A rubber lip seals each side of a ball bearing and needs a stiff ring to hold it in the outer ring. That stiff ring is this part.

Heights are from the outer ring's internal shoulder face, positive outward.
- Outer ring: mouth 76 mm; behind it a round-bottomed groove 76.6 mm across, from 0 to 1.8. The end face is at 2.0. The part goes in from outside and must stay in for good.
- Ball cage: turns at -0.7, out to 71.7 mm across.
- Lip: rubber, bonded to the inner edge. It needs about 1 mm of depth beneath the steel there and may not go below 0. It runs on a 57 mm shoulder.
- Grease can push outward at up to 1 bar.
- Damp and dust outside.
- 40,000 a year.

Grease at 1 bar pushes on the ring between 57 and 76 mm with 0.1 × π/4 × (76² - 57²) = 200 N, so the carrier has to be locked behind the mouth and not just pressed in.

It is drawn from 0.4 mm DC01, which is soft enough for its rim to be rolled over in place, and zinc plated against damp. The rim enters the 76 mm mouth upright and is then curled to a 0.9 mm radius, filling the groove at 76.6 mm. Curling turns the edge inward onto a smaller circle. Thirteen notches give the surplus metal somewhere to go, and end up as narrow slits.

The flat rests at 0, clear of the cage. Toward the 64 mm bore the steel steps outward by 0.9 mm, so the rubber can wrap beneath it and still stay above 0.

CAD program (build123d, mm):

```python
"""Seal carrier."""

from build123d import *

SEAL_GROOVE_D = 76.6  # the carrier's rim is rolled into it
CARRIER_T, CARRIER_BORE, CARRIER_BEND = 0.4, 64, 0.8
STEP_R, STEP_H, CURL_R, CURL, CURL_END = 33.4, 0.9, 0.9, 200, 0.1
NOTCHES, NOTCH_W, NOTCH_FROM = 13, 0.7, -88
UP = (Align.CENTER, Align.CENTER, Align.MIN)


def carrier_section(rim_d, curl_r, curl, wall, bore=CARRIER_BORE):
    with BuildSketch(mode=Mode.PRIVATE) as section:
        with BuildLine():
            heel = (rim_d / 2 - curl_r, 0)
            FilletPolyline((bore / 2, STEP_H), (STEP_R, STEP_H), (STEP_R + STEP_H, 0), heel, radius=CARRIER_BEND)
            rim = JernArc(heel, (1, 0), curl_r, curl)
            PolarLine(rim @ 1, wall, curl)
            offset(amount=CARRIER_T, side=Side.LEFT)
        make_face()
    return section.sketch


with BuildPart() as carrier:
    with BuildSketch(Plane.XZ):
        add(carrier_section(SEAL_GROOVE_D, CURL_R, CURL, CURL_END))
    revolve(axis=Axis.Z)
    with Locations((0, 0, CURL_R + CARRIER_T / 4)), PolarLocations(SEAL_GROOVE_D / 2, NOTCHES, NOTCH_FROM):
        Box(4 * CURL_R, NOTCH_W, 4 * CURL_R, align=UP, mode=Mode.SUBTRACT)

result = carrier.part
```
